A keyboard drawer hangs from the two front posts of a 19-inch rack. This part joins one post to one drawer slide and to the frame's rear wall. Distances run back from the post's front face, outward from the rack's centre plane, and up or down from the unit's mid-height.

- Post: M6 holes 232.55 mm out, 15.875 mm above and below mid-height. The post's inner edge is 225 mm out.
- Slide: mounting face 216.5 mm out, M4 screws at mid-height, 37.5, 157.5 and 257.5 mm back.
- Rear wall: its end tab lies on the same face, with M4 screws 336.5 mm back, 11 mm above and below mid-height. The wall ends 347.5 mm back.
- Height under 44.45 mm; outer end 241.3 mm out.
- Load with the drawer out: 13 N·m nose-down and 65 N down, with no lasting bend.
- It must earth the frame to the post.
- Right and left hand, 6,000 a year in all.

The moment decides this part. Over the 31.75 mm hole pitch, 13 N·m pulls the upper screw with about 410 N, 11 mm from where the ear bends into the wall. Half the ear, 21.8 mm high and 2.5 mm thick, then sees about 200 MPa. At 1.5 mm it would pass 500 MPa. I choose S355 at 2.5 mm and bend wall and ear from one blank, so no weld sits at the root.

The blank is turret-punched. The five M4 holes are tapped straight into the sheet, which gives about 3.5 turns of thread and needs no nuts outside, where the post is close. The rack slots are 10.5 x 6.8 mm and leave a web of 2.5 mm above and below. The hole pattern is symmetrical about mid-height, so the same piece turned over serves the other hand. After powder coating, the threads and the ear's back are bare and carry the earth.

The model, in OpenSCAD:

```openscad
/*
Side. Side wall and EIA-310 rack ear; turned over, it is the left one. Its threads and the ear's back stay bare, and earth it to the post.

x runs outward from the slide's mounting face, 216.5 mm from the rack's centre plane; y runs back from the ear's front face, 2.5 mm ahead of the post's; z runs up from mid-height.
*/

$fn = 96;

RACK_W = 482.6;
HEIGHT = 43.6;
RACK_HOLES = [465.1, 31.75];
EAR_R = 2.5;
EAR_SLOT = [10.5, 6.8];
MID = HEIGHT / 2;
BODY_W = 438;
DEPTH = 350;
SIDE_T = 2.5;
SIDE_X = BODY_W / 2 - SIDE_T;
REAR_SCREWS = [for (z = [-11, 11]) [DEPTH - 11, z]];
OUTER_SCREWS = [40, 160, 260];
SIDE_THREADS = concat(REAR_SCREWS, [for (y = OUTER_SCREWS) [y, 0]]);

tip = RACK_W / 2 - SIDE_X;
eps = 0.01;

function arc(c, r, from, to, steps = $fn / 4) =
    [for (i = [0 : steps])
        let (a = from + (to - from) * i / steps)
        c + r * [cos(a), sin(a)]];

// Bent sheet; inside radii are one thickness.
module sheet_profile() {
    bend = [2 * SIDE_T, 2 * SIDE_T];
    polygon(concat(
        [[tip, 0], [tip, SIDE_T]],
        arc(bend, SIDE_T, 270, 180),
        [[SIDE_T, DEPTH], [0, DEPTH]],
        arc(bend, 2 * SIDE_T, 180, 270)
    ));
}

// Front view, with the ear's corners rounded.
module front_outline() {
    hull() {
        translate([-eps, -MID])
            square([SIDE_T, HEIGHT]);
        for (s = [-1, 1])
            translate([tip - EAR_R, s * (MID - EAR_R)])
                circle(r = EAR_R);
    }
}

module side() {
    intersection() {
        translate([0, 0, -MID - eps])
            linear_extrude(height = HEIGHT + 2 * eps)
                sheet_profile();
        translate([0, DEPTH + eps, 0])
            rotate([90, 0, 0])
                linear_extrude(height = DEPTH + 2 * eps)
                    front_outline();
    }
}

module ear_slots() {
    for (s = [-1, 1])
        translate([RACK_HOLES[0] / 2 - SIDE_X, SIDE_T + eps, s * RACK_HOLES[1] / 2])
            rotate([90, 0, 0])
                linear_extrude(height = SIDE_T + 2 * eps)
                    hull()
                        for (e = [-1, 1])
                            translate([e * (EAR_SLOT[0] - EAR_SLOT[1]) / 2, 0])
                                circle(d = EAR_SLOT[1]);
}

module threads() {
    for (p = SIDE_THREADS)
        translate([-eps, p[0], p[1]])
            rotate([0, 90, 0])
                cylinder(h = SIDE_T + 2 * eps, d = 4); // tapped M4
}

difference() {
    side();
    ear_slots();
    threads();
}
```
